An M6 hand screw clamps a drum pad to its rod, and this part gives the screw its thread. It lies inside a folded steel bracket, against an end wall 2.5 mm thick and 51 mm wide, which is flat for 30 mm between its bends and has a 6.6 mm hole at the centre. Taking the screw's axis as datum, a plastic cheek stands 25.8 mm out on each side, and from it a key 9 mm high reaches in to 22 mm, level with the axis; cheeks and keys must hold the thread in line with the hole. There are 6.8 mm of depth before the next fixed parts. The screw pushes back with up to 3 kN. Quantity: 60,000 a year, indoors.

The end wall cannot take the thrust alone. At 3 kN in its middle it would reach about 243 MPa even with its 30 mm flat built in at both ends, above the 235 of mild steel. The plate therefore carries the force out to the wall's edges beside the bends, and is 29 mm high to fill the flat there.

At 6 mm thick it gives the M6 thread a length equal to its diameter. The weakest section runs through hole and notches, where 35 mm of width remain: 3 kN x 29 mm / 4 bends it at about 104 MPa.

Notches 9.4 mm wide take the keys with 0.2 mm of play above and below. They are 5 mm deep, so the keys' tips stay clear. Sideways the cheeks hold the plate: its 51 mm width leaves 0.3 mm of play on each side, as much as the screw has in the wall's hole. The outer corners are rounded 3 mm and the notches 1.5 mm, which spares the blanking punch. S235 plate is blanked, drilled and tapped in a jig, tumbled and zinc plated.

CAD program (CadQuery, mm):

```python
"""Nut plate."""

import cadquery as cq

WALL_Z = 29
CORNER_R = 1.5
BRACKET_W = 51
BRACKET_Z = (5, 44)
CLAMP_Z = sum(BRACKET_Z) / 2
NUT_T, NUT_W, NUT_H = 6, BRACKET_W, 29  # the nut plate carries the screw's thrust out to the bracket's bends
KEY_Y = 22
KEY_H = 2 * (WALL_Z - CLAMP_Z)
KEY_PLAY = 0.2
STUD_D = 6

NOTCH_W = KEY_H + 2 * KEY_PLAY
NOTCH_DEPTH = NUT_W / 2 - (KEY_Y - CORNER_R)

plate = (
    cq.Workplane("XY")
    .box(NUT_H, NUT_W, NUT_T, centered=(True, True, False))
    .edges("|Z")
    .fillet(NUT_T / 2)
)

# notched for the keys
plate = (
    plate.faces(">Z")
    .workplane(origin=(0, 0, NUT_T))
    .pushPoints([(0, -NUT_W / 2), (0, NUT_W / 2)])
    .rect(NOTCH_W, 2 * NOTCH_DEPTH)
    .cutThruAll()
    .edges("|Z")
    .filter(lambda e: abs(e.Center().x) < KEY_H)
    .fillet(CORNER_R)
)

result = plate.faces(">Z").workplane(origin=(0, 0, NUT_T)).hole(STUD_D)  # M6
```
